Three long tubular shafts in each robot arm are driven by servomotors, and this piece joins a motor's shaft to the end of the tube. The motor shaft is 19 mm in diameter and reaches 38.5 mm into the piece; its key is 6 mm wide and 32 mm long and stands 2.5 mm out. The steel tube is 38 mm outside with a 1.5 mm wall. All of it turns in a 42 mm bore at up to 6,900 rpm, with 20 Nm at peak, and the motor must pull off endwise for service. Yearly need: 1,200.

The tube is thin steel, so I weld the joint. That calls for a weldable steel, S355, turned from bar.

The outside is 38 mm, flush with the tube, and leaves 2 mm all round in the 42 mm bore. A spigot of 34.9 mm, 10 mm long, enters the tube and centres it for welding. The full diameter runs for 42 mm. The motor shaft ends after 38.5 mm, so the key drives only where the wall is full.

The 19 mm bore and its broached 6 mm keyway run right through, 52 mm long. The key bears 20 / 0.0095 = 2,105 N on 2.5 x 26 mm, or 32 MPa, so the hub can stay a sliding fit without wearing its keyway. Welding pulls the bore out of line, and a reamer would only follow it. So the bore is left at 18 mm for welding and is bored to 19 mm afterwards, with the tube set to run true; the one at the tube's far end is also left 1 mm small and bored then. The model shows the finished bore.

The model, in build123d:

```python
"""Motor hub."""

from math import cos, radians, sin, tan
from typing import NamedTuple
from build123d import *

UP = Location()


def blends(corners):
    """For each corner (u, v) or (u, v, radius) of a closed outline: the point itself, or the start, middle and end of its arc.
    A negative radius is a chamfer of that size, and gives its two ends."""
    points, out = [Vector(c[0], c[1]) for c in corners], []
    for k, corner in enumerate(corners):
        here, before, after = points[k], points[k - 1] - points[k], points[(k + 1) % len(points)] - points[k]
        if len(corner) < 3 or not corner[2]:
            out.append([here])
            continue
        if corner[2] < 0:
            out.append([here - side.normalized() * corner[2] for side in (before, after)])
            continue
        half = radians(before.get_angle(after)) / 2
        room = [side.length * (0.48 if len(other) > 2 and other[2] else 0.96)
                for side, other in ((before, corners[k - 1]), (after, corners[(k + 1) % len(points)]))]
        back = min(corner[2] / tan(half), *room)
        inward = (before.normalized() + after.normalized()).normalized()
        out.append([here + before.normalized() * back, here + inward * back * (1 - sin(half)) / cos(half),
                    here + after.normalized() * back])
    return out


def outline(corners, at=UP):
    """A face with straight sides and rounded or chamfered corners, in the xy plane of at."""
    turns, edges = blends(corners), []
    for here, following in zip(turns, turns[1:] + turns[:1]):
        edges += [Edge.make_three_point_arc(*here) if len(here) == 3 else Edge.make_line(*here)] if len(here) > 1 else []
        edges.append(Edge.make_line(here[-1], following[0]))
    return Face(Wire(edges)).moved(at)


def box_corners(u0, u1, v0, v1, radius=0):
    return [(u0, v0, radius), (u1, v0, radius), (u1, v1, radius), (u0, v1, radius)]


def prism(corners, z0, z1, at=UP):
    face = corners if isinstance(corners, Face) else outline(corners)
    return Solid.extrude(face.moved(Pos(0, 0, z0)), (0, 0, z1 - z0)).moved(at)


def turned(profile, at=UP):
    """A solid of revolution about z from its corners (r, z) or (r, z, radius)."""
    return Solid.revolve(outline(profile, Location(Plane.XZ)), 360, Axis.Z).moved(at)


def stepped(start, rows, edge=0.5, bore=False):
    """Corners of a stepped shaft or bore from z = start; a row is a diameter and where it ends. Edges that stand out get a lead-in."""
    sizes, ends = [None, *[d for d, _ in rows], None], [start, *[z for _, z in rows]]

    def lead_in(d, other):
        return -edge if d and (other is None or (other - d if bore else d - other) > 3 * edge) else 0

    return list(dict.fromkeys((d / 2, ends[k + side], lead_in(d, sizes[k + 2 * side])) for k, (d, _) in enumerate(rows) for side in (0, 1)))


class Round(NamedTuple):
    """A turned piece along z: the corners of its outside and of its bore, z rising, and its grooves as (floor diameter, from, to)."""
    outside: list
    bore: list = ()
    grooves: list = ()
    bore_grooves: list = ()

    @property
    def corners(self):
        top, bottom = ([] if self.bore and self.bore[end][0] else [(0, self.outside[end][1])] for end in (-1, 0))
        return [*self.outside, *top, *reversed(self.bore), *bottom]


def section(shape):
    """Half the section of a round piece, to revolve."""
    face = outline(shape.corners)
    for corners in [box_corners(d / 2, d, z0, z1) for d, z0, z1 in shape.grooves] + [box_corners(0, d / 2, z0, z1)
            for d, z0, z1 in shape.bore_grooves]:
        face = (face - outline(corners)).face()
    return face.moved(Location(Plane.XZ))


def rooms(holes):
    return [hole.room() for hole in holes]


CORD, GROOVE_WIDTH, GROOVE_DEPTH = 2, 3, 1.5  # squeezed by a quarter, in a groove that is filled to 70%


class ORing(NamedTuple):
    """An O-ring about z, named by its bore. way: 1 or -1 in a face at z that looks that way, 0 round a spigot."""
    size: float
    z: float
    way: int = 0

    @property
    def middle(self):
        return self.z - self.way * (GROOVE_DEPTH - CORD / 2)

    @property
    def groove(self):
        return self.size, self.z - GROOVE_WIDTH / 2, self.z + GROOVE_WIDTH / 2

    def room(self):
        r = (self.size + CORD) / 2
        if self.way:
            return turned(box_corners(r - GROOVE_WIDTH / 2, r + GROOVE_WIDTH / 2, self.z - self.way * GROOVE_DEPTH, self.z))
        return turned(box_corners(self.size / 2, r + GROOVE_DEPTH, *self.groove[1:]))


class Motor(NamedTuple):
    """Servomotor with brake and resolver; its flange lies at z = 0 and its shaft points to -z."""
    frame: float
    body: float
    cap: float
    spigot: float
    circle: float
    screw: int
    flange: float
    shaft: float
    shaft_length: float
    torque: float  # rated, N m
    peak: float

    @property
    def seal(self):
        return ORing(self.spigot + 3, 0, -1)


WRIST_MOTOR = Motor(126, 150, 195, 110, 130, 8, 12, 19, 40, 7.3, 20)
KEYS = {15: (5, 5, 3, 22), 16: (5, 5, 3, 32), 19: (6, 6, 3.5, 32), 32: (10, 8, 5, 36), **dict.fromkeys((30, 34, 50), (8, 7, 4, 25))}
RUN = 0.1
STUB_SIZE = 16
SHAFT_TUBE, SHAFT_WALL, HUB_LENGTH, HUB_SPIGOT = 38, 1.5, 52, 10  # 805 between its keys, it whirls at 9,600 rpm and runs at 6,900
COUPLING_HUBS = {bore: Round(stepped(0, [(SHAFT_TUBE, HUB_LENGTH - HUB_SPIGOT), (SHAFT_TUBE - 2 * SHAFT_WALL - RUN, HUB_LENGTH)]),
                             stepped(0, [(bore, HUB_LENGTH)], bore=True)) for bore in (STUB_SIZE, WRIST_MOTOR.shaft)}


def key_body(d, middle):
    """A parallel key, or its slot, on the +x side of a shaft of diameter d."""
    width, height, depth, length = KEYS[d]
    with BuildSketch(Plane((d / 2 - depth, 0, middle), x_dir=(0, 0, 1), z_dir=(1, 0, 0))) as slot:
        SlotOverall(length, width)
    return Solid.extrude(slot.sketch.face(), (height, 0, 0))


def keyway_top(d):
    return d / 2 + KEYS[d][1] - KEYS[d][2] + 0.3


def keyway(d, z0, z1):
    return prism(box_corners(0, keyway_top(d), -KEYS[d][0] / 2, KEYS[d][0] / 2), z0, z1)


shape = COUPLING_HUBS[WRIST_MOTOR.shaft]
teeth = None
keyed = WRIST_MOTOR.shaft
slots = ()
holes = ()

with BuildPart() as piece:
    revolve(section(shape), Axis.Z)
    if teeth:
        add(teeth.gaps(), mode=Mode.SUBTRACT)
    if keyed:
        add(keyway(keyed, shape.bore[0][1], shape.bore[-1][1]), mode=Mode.SUBTRACT)
    if slots:
        add([key_body(*slot) for slot in slots], mode=Mode.SUBTRACT)
    for kind in sorted({hole.kind for hole in holes}):
        add(rooms(hole for hole in holes if hole.kind == kind), mode=Mode.SUBTRACT)

result = piece.part
```
